This part ties together the two clamping jaws of a hand tool that locks a pair of camshaft sprockets; 20,000 are needed a year. Measured from the axis of a fixed M5 stud, a second M5 stud must clamp anywhere from 35 to 89 mm away, each under a 12 mm washer, 1 mm thick, on top, while a jaw bears on the flat underside only outside a hollow 19 mm long and 23 mm wide, centred 2 mm inward of its stud; the stud lengths allow 6.5 to 8 mm of thickness here. Each stud pulls with 1,300 N, a jaw may be pushed toward the other with 220 N acting 15 mm below the underside and 31 mm to one side, and the part meets oil, fuel and 80 °C, may be 130 mm long at most and should be as light as it can.

The load is bending between two studs, and weight counts, so I choose a ribbed tray injection moulded in PA6-GF30. It is 7 mm high, inside the studs' window, and 24.5 mm wide, which just covers the jaw's hollow.

A round hole takes the fixed stud. A slot lets the other stand 31 to 95 mm away, and 11.5 mm beyond each end position makes 118 mm. Both are 5.5 mm wide at the waist, inside a boss and walls 12.5 mm across that carry the washers.

The weakest place is between boss and slot, where a 3 mm spine, the 1.5 mm rims and a 3.5 mm floor give I of about 314 mm⁴. The 220 N push bends it to 55 MPa, and its sideways offset adds about 15 MPa. These 70 MPa stand against some 110 MPa for moist nylon at room temperature, but only roughly 80 MPa at 80 °C. That leaves a hot bar a margin of 1.1 against breaking, too thin for moulded nylon, so the 7 mm drawn here must become 8 mm, the most that the studs allow, with the pockets no deeper. The floor is then 4.5 mm thick, I about 490 mm⁴ and the stress 41 + 12 = 53 MPa, a margin of 1.5 for some 3 g more. Ribs there run into the rim with 8 mm radii.

All pockets open upward with 1.5° of draft, so the mould needs no slides. Flat round marks on the boss and slot walls take the ejectors.

The part in CadQuery (millimetres):

```python
"""Bar: origin in the middle of its underside, top up; the fixed stud's axis, the pivot, is at x = -47.5."""

import math

import cadquery as cq

DRAFT, EDGE_R = 1.5, 0.5
CLEAR_D = 5.5
BAR_L, BAR_W, BAR_H, BAR_R = 118, 24.5, 7, 3.5
BAR_PARTING, BAR_LEDGE = BAR_H - 0.8, 0.1
RIM, SPINE, BOSS_D = 1.5, 3, 12.5
POCKET, SHALLOW_POCKET, POCKET_R, FLOOR_R = 3.5, 2.5, 0.6, 0.3
SWEEPS = [(-32, 11, 8), (-27, 11, 8), (-23, 2, 2)]  # x, y, radius of the wide corners where the bar is weakest
PIVOT_X, SLOT_FROM, SLOT_TO = -47.5, -16.5, 47.5
SLOT_WAIST, SLOT_LEDGE = BAR_H - 2, 0.1
RIB, RIB_ROOT_Y, CROSS_RIB_X = 1.5, 4, 35
RIBS = [(-50.5, 138, RIB), (-45.5, 30, RIB), (-15.5, 146, RIB), (-8, 30, 2),  # root x, angle, thickness
        (CROSS_RIB_X, 90, 1), (45, 31, RIB)]
PAD_D, PAD_H, PAD_Y = 5.5, 0.8, 8.5  # one each side of the boss
MARK_D, MARK_DEPTH = 2.8, 0.15
MARKS = [(PIVOT_X, 4.6), (-21.5, 0), (-2.5, 5), (48.5, 4.5)]  # both sides
SLOT_X, SLOT_L = (SLOT_FROM + SLOT_TO) / 2, SLOT_TO - SLOT_FROM


def outline(inset):
    """The bar's rounded outline, moved inwards by inset."""
    return cq.Sketch().rect(BAR_L - 2 * inset, BAR_W - 2 * inset).vertices().fillet(BAR_R - inset)


def stud_ways(width, height):
    """The room of the bar's pivot hole and slot, widening from the given width at the waist over a height."""
    wide = width + 2 * abs(height) * math.tan(math.radians(DRAFT))
    slot = (
        cq.Workplane("XY", origin=(SLOT_X, 0, SLOT_WAIST))
        .slot2D(SLOT_L + width, width)
        .workplane(offset=height)
        .slot2D(SLOT_L + wide, wide)
        .loft(ruled=True)
    )
    hole = (
        cq.Workplane("XY", origin=(PIVOT_X, 0, SLOT_WAIST))
        .circle(width / 2)
        .workplane(offset=height)
        .circle(wide / 2)
        .loft(ruled=True)
    )
    return slot.union(hole)


def is_near(corner, x, y):
    """Whether a corner lies at (x, y) or at its mirror image across the bar."""
    return math.hypot(corner.X - x, abs(corner.Y) - y) < 1


def pocket_plans(depth):
    """The pockets in plan at a depth below the bar's top, where the draft has brought their walls closer."""
    inset = depth * math.tan(math.radians(DRAFT))
    sketch = (
        cq.Sketch()
        .rect(BAR_L - 2 * (RIM + inset), BAR_W - 2 * (RIM + inset))
        .push([(SLOT_X, 0)])
        .slot(SLOT_L, BOSS_D + 2 * inset, mode="s")
        .push([(PIVOT_X, 0)])
        .circle(BOSS_D / 2 + inset, mode="s")
        .push([((PIVOT_X + SLOT_FROM) / 2, 0)])
        .rect(SLOT_FROM - PIVOT_X, SPINE + 2 * inset, mode="s")
    )
    for x, angle, thickness in RIBS:
        middles = [
            cq.Location((x, side * RIB_ROOT_Y, 0), (0, 0, 1), side * angle) * cq.Location((BAR_W / 2, 0, 0))
            for side in (1, -1)
        ]
        sketch = sketch.push(middles).rect(BAR_W, thickness + 2 * inset, mode="s")

    plans = []
    for plan in sketch:
        # The slot's round end runs smoothly into its side at SLOT_FROM: no corner there
        corners = [
            v for v in plan.Vertices()
            if abs(v.X - SLOT_FROM) > 0.01 and not any(is_near(v, x, y) for x, y, _ in SWEEPS)
        ]
        plan = plan.fillet2D(POCKET_R - inset, corners)
        for x, y, radius in SWEEPS:
            for corner in [v for v in plan.Vertices() if is_near(v, x, y)]:
                plan = plan.fillet2D(radius - inset, [corner])
        plans.append(plan)
    return plans


def pocket(plan, floor, depth):
    """The room of a moulded pocket that sinks from its plan to its floor: drafted, with a rounded floor."""
    top = plan.outerWire().moved(cq.Location((0, 0, BAR_H)))
    bottom = floor.outerWire().moved(cq.Location((0, 0, BAR_H - depth)))
    room = cq.Solid.makeLoft([top, bottom], True)
    return cq.Workplane(obj=room).faces("<Z").edges().fillet(FLOOR_R)


parting = cq.Workplane("XY", origin=(0, 0, BAR_PARTING))
bar = parting.placeSketch(outline(0)).extrude(-BAR_PARTING, taper=DRAFT)
bar = bar.union(
    cq.Workplane("XY", origin=(0, 0, BAR_PARTING))
    .placeSketch(outline(BAR_LEDGE))
    .extrude(BAR_H - BAR_PARTING, taper=DRAFT)
)
bar = bar.faces(">Z").edges().fillet(EDGE_R)

# Pockets between rim, slot wall, pivot boss, spine and ribs
floors = {depth: pocket_plans(depth) for depth in (POCKET, SHALLOW_POCKET)}
for plan in pocket_plans(0):
    center = plan.Center()
    depth = SHALLOW_POCKET if 0 < center.x < CROSS_RIB_X else POCKET
    floor = min(floors[depth], key=lambda face: (face.Center() - center).Length)
    bar = bar.cut(pocket(plan, floor, depth))
bar = bar.union(
    cq.Workplane("XY", origin=(0, 0, BAR_H - POCKET))
    .pushPoints([(PIVOT_X, PAD_Y), (PIVOT_X, -PAD_Y)])
    .circle(PAD_D / 2)
    .extrude(PAD_H, taper=DRAFT)
)

# Slot and pivot hole for the M5 studs, widening both ways from a waist
bar = bar.cut(stud_ways(CLEAR_D, -SLOT_WAIST))
bar = bar.cut(stud_ways(CLEAR_D + 2 * SLOT_LEDGE, BAR_H - SLOT_WAIST))

# Ejector marks
bar = bar.cut(
    cq.Workplane("XY", origin=(0, 0, BAR_H))
    .pushPoints(sorted({(x, side * y) for x, y in MARKS for side in (1, -1)}))
    .circle(MARK_D / 2)
    .extrude(-MARK_DEPTH)
)

result = bar
```
